Needed: the inner of two upright plates that hold one side of a pallet truck's lift linkage. 1200 a year. Datum: the lower pin's axis, x toward the forks, z up.

1. Pins of 25 mm at (0, 0) and (0, 400) also pass through the outer plate, 28 mm away.
2. The lower pin loads the pair with 15 kN, or 23 kN with the payload off centre. The upper pin brings less than half of that.
3. A ledge above the drive's mounting joins the inner face at x = -72 to 48, z = 193 to 212, and pushes up with 6 kN.
4. The plate stands on a base at z = -119 and meets a bulkhead at x = 160, which is solid from z = 125 to 288.
5. Below z = 100 a moving boss comes forward to x = 80. Above z = 293 a moving lug comes to x = 132.
6. A hose with its end nut crosses at (124, 254), in a grommet for a 40 mm hole.

Two pins have to stay in line through plates that are welded up together. I therefore cut the web from 15.9 mm S355 plate by plasma, and leave both pin holes to be reamed through the finished weldment. Each has a 1 mm lead-in at both faces.

The lower hole is the worst loaded. With half of 23 kN on a land of 13.9 mm, it bears 11 500/(25 x 13.9) = 33 MPa, which is low for this steel.

The outline follows the moving parts. The leg's rear edge is at x = 68, 12 mm clear of the boss. From there the plate reaches back to the bulkhead between z = 125 and 288, and uses that whole height for its weld. Above, the edge steps forward to x = 105, 27 mm clear of the lug. The inner corners are rounded by 20 to 30 mm. The hose hole lies in the broad part between leg and bulkhead.

CAD program (CadQuery, mm):

```python
"""Inner web. One of the four plates that carry the rockers and the upper links.

x and z are the truck's own: the lower pin, which is the brief's datum, lies here at x = -240, z = 160."""

import cadquery as cq

T16 = 15.88
T25 = 25.4
LEAD_IN = 1
HOSE_HOLE_D = 40
BODY_PIN = (-240, 160)
LINK_RISE = 400
LINK_BODY_PIN = (BODY_PIN[0], BODY_PIN[1] + LINK_RISE)
PIN_D = 25
BACK = -55
BULKHEAD_X = BACK - T25
BASE_Z = 25
BASE_TOP = BASE_Z + T16
ROCKER_ROOM = 285
LINK_ROOM = (448, 680)
HOSE_HOLE = (-116, 414)


def side_view(y):
    """Sketch plane in (x, z); it extrudes toward -y."""
    return cq.Workplane("XZ", origin=(0, y, 0))


rear, leg = BULKHEAD_X, -172  # the rocker's boss swings behind the inner one
# (x, z, radius)
corners = [
    (-315, BASE_TOP, 0),
    (leg, BASE_TOP, 0),
    (leg, ROCKER_ROOM, 30),
    (rear, ROCKER_ROOM, 0),
    (rear, LINK_ROOM[0], 0),
    (-135, LINK_ROOM[0], 20),
    (-135, 540, 20),
    (-215, 605, 20),
    (-285, 600, 30),
    (-315, 400, 40),
]

# Plate with the reamed pin holes, which have a lead-in at both ends
web = (
    side_view(T16 / 2)
    .polyline([(x, z) for x, z, _ in corners])
    .close()
    .pushPoints([BODY_PIN, LINK_BODY_PIN])
    .circle(PIN_D / 2)
    .extrude(T16)
    .edges("%CIRCLE")
    .chamfer(LEAD_IN)
)

# Rounded corners
for x, z, radius in corners:
    if radius:
        web = web.edges(cq.selectors.NearestToPointSelector((x, 0, z))).fillet(radius)

# Hose hole
web = web.cut(side_view(T16 / 2).moveTo(*HOSE_HOLE).circle(HOSE_HOLE_D / 2).extrude(T16))

result = web
```
